- Spreads the pull of two eye bolts under the thin roof of an air conditioner, so that the side walls carry the unit.
- Datum: the roof's underside, the middle of its width, and the line through both bolts.
- The eye bolts screw into bosses at x ±235, whose 14 mm spigots pass up through beam and roof.
- The roof has flanges that hang down inside the side walls. Their inner faces are at x ±251.6 and reach 16.8 mm below the roof's underside. The beam's ends are welded to them.
- Load: 600 N, the whole unit, on either bolt alone. The unit then hangs askew.
- Room: a fan wheel turns 22.8 mm below the roof, and a wall stands 25.4 mm behind the bolt line. A bead of sealant, 3.2 mm thick, lies on the wall where it meets the roof.
- It lies in the cabinet's air. One per unit, 2,000 a year.

Each bolt pulls 16.6 mm from the roof's flange at its end, so the shortest way for the force is into the roof's flanges and on to the side walls. I use a channel 502.6 mm long, 0.3 mm short of the roof's flange at each end, with a flange of its own turned down there to meet it. Each end flange is welded to the roof's flange; without that weld the beam would only press up against the thin roof.

It is 44 mm wide with 16 mm legs, in 2 mm galvanised steel. At a bolt hole the section modulus is still about 250 mm³, so 600 x 16.6 / 250 gives 40 MPa. The pull at an angle needs a load test.

The 16 mm legs leave 6.8 mm above the fan wheel, and the 44 mm width leaves 3.4 mm to the wall behind, 0.2 mm more than the sealant takes up.

The blank is laser cut and bent on all four edges. The distance between the roof's flanges varies with their own bends, and a beam of the full 503.2 mm would jam wherever they came out closer. So I make it 502.6 ±0.3 mm long, and ask the roof's designer to hold that distance to 503.2 ±0.3 mm. At worst the beam then just goes in, and the welds bridge 0.6 mm at each end at most, with the beam centred. Welding the corners shut joins long legs and end flanges into one frame. If both stopped at their bends, each corner would stand 2.8 mm open, too wide for a sound weld in 2 mm steel. So long legs and end flanges run on 1.8 mm past their bends at each end, which leaves a seam of 0.3 mm below the bends. The holes are 14.2 mm, so the spigots drop in with 0.1 mm all round. Powder coating follows with the case.

The model, in CadQuery:

```python
"""Lifting beam. A channel under the top that leads the pull of the eye bolts into the sides. Its four corners are welded shut; the beads are not drawn"""

import cadquery as cq

SHEET = 1.2  # every bend has an inside radius of one thickness
WELD_GAP = 0.3  # from each end of the beam to the roof's flange
SPIGOT_PLAY = 0.2
WIDTH = 508
HALF = WIDTH / 2
INNER = HALF - SHEET
LIFT_X = 235
LIFT_W, LIFT_LEG, LIFT_T = 44, 16, 2  # the channel's width, legs and thickness
LIFT_EAR = 1.8  # how far legs and end flanges run on past their bends, so that the corners can be welded
BOSS_SPIGOT = 14


def channel(plane, width, length, leg, t, ear):
    """A channel with its back up at z = 0 and its legs down, drawn across the plane and centred on it.
    ear: how far the legs overhang their bends at each end."""
    half = width / 2
    return (
        cq.Workplane(plane)
        .moveTo(-half, -leg)
        .vLineTo(-2 * t)
        .tangentArcPoint((2 * t, 2 * t))
        .hLineTo(half - 2 * t)
        .tangentArcPoint((2 * t, -2 * t))
        .vLineTo(-leg)
        .hLineTo(half - t)
        .vLineTo(-2 * t)
        .tangentArcPoint((-t, t))
        .hLineTo(-half + 2 * t)
        .tangentArcPoint((-t, -t))
        .vLineTo(-leg)
        .close()
        .extrude(length / 2, both=True)
        .pushPoints([(s * (half - t / 2), -t - leg / 2) for s in (-1, 1)])
        .box(t, leg - 2 * t, length + 2 * ear)
    )


reach = INNER - SHEET - WELD_GAP  # half the beam's length, which is 502.6 ±0.3
sides = channel("YZ", LIFT_W, 2 * reach - 4 * LIFT_T, LIFT_LEG, LIFT_T, LIFT_EAR)
ends = channel("XZ", 2 * reach, LIFT_W - 4 * LIFT_T, LIFT_LEG, LIFT_T, LIFT_EAR)

result = (
    sides.union(ends)
    .faces(">Z")
    .workplane(origin=(0, 0, 0))
    .pushPoints([(s * LIFT_X, 0) for s in (-1, 1)])
    .hole(BOSS_SPIGOT + SPIGOT_PLAY)
)
```
